A toothed pulley sits on each end of a 10 mm shaft in the robot's forearm. We need the disc that holds it there, the same at both ends; 2,000 a year.

Measure from the pulley's outer face. The shaft ends 0.5 mm inside that face and has an M4 thread in its centre. The pulley's bore is 10 mm, and its keyway reaches 6.4 mm from the axis. The disc must press on the pulley and not on the shaft.

At the lower end the forearm's cast floor lies only 4.3 mm beyond the pulley's face. Disc and screw together must turn clear of it, with room for the scatter of a casting. The screw clamps with about 2 kN. The space is dry and closed.

The 4.3 mm to the floor settles the form. An M4 cap head alone is 4 mm high, so the screw has to sink into the disc. With a countersunk screw, 2.5 mm of thickness is enough: the cone takes 2.2 mm of it, and 1.8 mm stays free to the floor.

The disc is 15 mm across. It covers the keyway, which ends at 6.4 mm radius, and leaves a ring from 10 to 15 mm on the pulley. That is about 94 mm² without the keyway, so 2 kN presses with 21 MPa, which suits an aluminium pulley.

The face toward the pulley is flat. The 0.5 mm gap over the shaft's end makes sure that the clamping force goes into the pulley.

It is a bar part: turned from free-cutting steel with outside, hole and cone in one clamping, then parted off, tumbled and oiled.

The model, in FreeCAD:

```python
"""End washer."""

import FreeCAD as App
import Part
from FreeCAD import Vector

CLEARANCE = {3: 3.4, 4: 4.5, 5: 5.5}
COUNTERSUNK_D = {3: 6.72, 4: 8.96}  # ISO 10642
END_WASHER_D = 15
END_WASHER_T = 2.5


def half_section(*points):
    """A polygon of (radius, z), to be revolved about z."""
    corners = [Vector(r, 0, z) for r, z in points]
    return Part.Face(Part.makePolygon(corners + corners[:1]))


def countersunk_hole(depth, m=3):
    r, cone = CLEARANCE[m] / 2, (COUNTERSUNK_D[m] - CLEARANCE[m]) / 2
    section = half_section((0, 0), (r + cone, 0), (r, -cone), (r, -depth), (0, -depth))
    return section.revolve(Vector(0, 0, 0), Vector(0, 0, 1), 360)


washer = Part.makeCylinder(END_WASHER_D / 2, END_WASHER_T)
washer = washer.cut(countersunk_hole(END_WASHER_T, 4).translated(Vector(0, 0, END_WASHER_T)))

result = washer
Part.show(result)
```
